- Covers the left shoulder and flank of a gorilla-shaped toy drone, and gives it an armoured look. Comes off for service.
- Datum: the torso's middle; x forward, y left, z up from the lower shell's rim.
- That rim runs through (-3, 26), (18, 25), (34, 33.5), (46, 37.5), (62, 38.5), (77, 37.5), (89, 25).
- The lower shell has round seats, 3.2 across and 0.9 deep, at (1.2, 17.7) and (72.3, 29.3), each over a hole for a 1.7 mm screw from below.
- Inboard lies the back shell: a spine 22 wide on top, 20 high at x = -3 and 23 at x = 30, then a hood 24 out from the middle at x = 60, z = 28.
- Behind, the back shell's pelvis ends in a face at x = -3, which leans 1.15 degrees rearward as it rises.
- The arm leaves at x = 51.5. Its beam, 20 wide and 12 high about z = 0, starts at y = 39 and swings 45 degrees down.
- The 237 g toy falls from 1 m. Every gram costs flight time.
- 100,000 a year.

This is a cover that must be light and take knocks, so it is a polypropylene moulding 0.7 mm thick. Flat facets give the armoured look and stiffen the thin skin, and a raised pad on the flank adds relief.

The inner side is cut to the shapes of spine and hood, so the armour closes against them without fixings of its own there. The gaps at spine, hood and pelvis are 0.15 mm. The spigots' play alone lets the cover shift 0.05 mm, and two polypropylene mouldings scatter by more than that, so with 0.03 mm at spine and hood and none at the pelvis the armour could ride on the back shell instead of sitting down on the rim. Two bosses, 3.5 mm across, carry it. Each ends in a spigot 3.1 mm across and 0.9 long, which locates the cover in the lower shell's seat before the screw bites.

The arm's way out is 8.5 mm high and nearly 23 wide at the rim. The arm only swings down, so the opening needs no more height. Its edges lean 10 degrees, so that the mould's steel faces part cleanly instead of rubbing along the pull.

The part in build123d (millimetres):

```python
"""Armour left."""

import math
from functools import cache
from build123d import *

WALL = 0.7  # polypropylene shells
PLAY = 0.15  # to the back shell's spine, hood and pelvis
DRAFT = 0.7
SHOULDER_X = 51.5
PILOT = 1.35
PILOT_DEPTH = 5.5
BOSS_D = 3.5
SPIGOT_D = 3.1
SPIGOT_L = 0.9
CHEST_RIM = [(18, 24, 0), (34, 33.5, 0), (46, 37.5, 0), (62, 38.5, 0), (77, 37.5, 0), (89, 25, 0), (91, 12, 0)]
WAIST_SEAM = -3
SPINE = [(-26, 7.5, 12), (-23, 6.7, 21.5), (-3, 11, 20.2), (30, 11, 23), (-3, 12.5, 10), (32, 12.5, 10)]
FLANK = [(-12, 25.7, 0), (42, 26, 0), (-11, 23.6, 7), (-11, 19.3, 12.5), (-11, 9, 16.5), (40, 24, 12), (40, 19.5, 19), (40, 9, 22)]
SHOULDER = [*CHEST_RIM, (28, 14, 19), (35, 30, 12), (46, 35.5, 15), (60, 36.5, 15), (45, 21, 30), (58, 22, 31), (87.5, 20, 4.5)]
COWL = [(18, 11, 0), (40, 23.5, 0), (60, 27, 0), (78, 26, 0), (88.5, 22, 0), (25, 11, 23), (42, 21, 28), (60, 24.3, 28), (45, 15, 46), (53, 18.6, 46),
        (50, 8, 49.5)]
FLANK_PAD = [(-1.5, 11, 16.5), (-1.5, 17.5, 14.1), (19, 18, 16.3), (24, 11, 19.2), (-0.5, 11, 17.8), (-0.5, 16.5, 15.7), (18.5, 17, 17.9), (23, 11, 20.3)]
WELL_Y = 17.7
ARMOUR_SCREWS = [(1.2, WELL_Y), (72.3, 29.3)]
ARM_BLOCK = (20, 12)


def both(points):
    """The points and their mirror images across the middle."""
    return [*points, *((p[0], -p[1], *p[2:]) for p in points[::-1] if p[1])]


def facets(corners, wall=0, open_to=0):
    """The faceted body over these corners; with a wall, the room inside it, which is open below (-1) or above (1)."""
    with BuildPart() as body:
        ConvexPolyhedron(corners)
    if not wall:
        return body.solid()
    box = body.part.bounding_box()
    room = Solid.make_box(*(box.size + Vector(2, 2, 2)), Plane(box.min - Vector(1, 1, 1)))
    for face in body.faces():
        if face.normal_at().Z * open_to < 0.999:
            room = room.split(Plane(face).offset(-wall), Keep.BOTTOM)
    return room


def inset(points, by):
    """A polygon with its sides moved inward, all alike or each by its own amount."""
    points = [Vector(*p) for p in points]
    turn = math.copysign(1, sum(a.cross(b).Z for a, b in zip(points, points[1:] + points[:1])))
    by = by if isinstance(by, list) else [by] * len(points)
    normals = [Vector(0, 0, turn).cross(b - a).normalized() for a, b in zip(points, points[1:] + points[:1])]
    moved = []
    for k, p in enumerate(points):
        m, n, c = normals[k - 1], normals[k], normals[k - 1].dot(normals[k])
        moved.append(p + (m * (by[k - 1] - c * by[k]) + n * (by[k] - c * by[k - 1])) / (1 - c * c) if c < 0.9999 else p + n * by[k])
    return [(p.X, p.Y) for p in moved]


def prism(points, start, end, draft=0, plane=Plane.XY):
    """A polygon drawn from one level of a plane to another, narrowing by the draft."""
    wire = lambda corners, z: Wire.make_polygon([plane.from_local_coords((*p, z)) for p in corners])
    if not draft:
        return Solid.extrude(Face(wire(points, start)), plane.z_dir * (end - start))
    return Solid.make_loft([wire(points, start), wire(inset(points, abs(end - start) * math.tan(math.radians(draft))), end)], ruled=True)


def oblong(x0, x1, y0, y1):
    return [(x0, y0), (x1, y0), (x1, y1), (x0, y1)]


def around(at, x, y):
    return oblong(at[0] - x / 2, at[0] + x / 2, at[1] - y / 2, at[1] + y / 2)


def post(at, tip, root, d, draft=DRAFT):
    """A round boss or core pin, d across at its tip and wider toward its root."""
    plane = Plane((*tuple(at)[:2], tip), z_dir=(0, 0, root - tip))
    if not draft:
        return Solid.make_cylinder(d / 2, abs(root - tip), plane)
    return Solid.make_cone(d / 2, d / 2 + abs(root - tip) * math.tan(math.radians(draft)), abs(root - tip), plane)


def spigot(at, shoulder):
    return post(at, shoulder - SPIGOT_L, shoulder + 0.2, SPIGOT_D, 0)


def pilot(at, mouth, way=1, depth=PILOT_DEPTH):
    return post(at, mouth + way * depth, mouth - way, PILOT - 0.05, 0.55)


SEAM = Plane((WAIST_SEAM, 0, 0), z_dir=(1, 0, 0.02))


@cache
def armour_body(wall=0):
    flank = facets(both(FLANK), wall, -1).split(SEAM.offset(-2 if wall else PLAY), Keep.TOP)
    return flank + facets(both(SHOULDER), wall, -1)


@cache
def make_armour_left():
    with BuildPart() as room:
        add(armour_body(WALL))
        add([post(at, -2, 24, BOSS_D) for at in ARMOUR_SCREWS], mode=Mode.SUBTRACT)
    with BuildPart() as armour:
        add([armour_body(), facets(FLANK_PAD)])
        add([room.part, *(facets(both(corners), -PLAY, -1) for corners in (SPINE, COWL))], mode=Mode.SUBTRACT)
        add(prism([(-10, -50), (100, -50), (100, 21.3), (60, 24.5), (50, 19), (30, 9), (-10, 9)], -1, 40), mode=Mode.SUBTRACT)
        # the upper arm's way out
        add(prism(around((SHOULDER_X, 40), ARM_BLOCK[0] + 3, 14), -1, 8.5, 10), mode=Mode.SUBTRACT)
        add([spigot(at, 0) for at in ARMOUR_SCREWS])
        add([pilot(at, -SPIGOT_L) for at in ARMOUR_SCREWS], mode=Mode.SUBTRACT)
    return armour.part


result = make_armour_left()
```
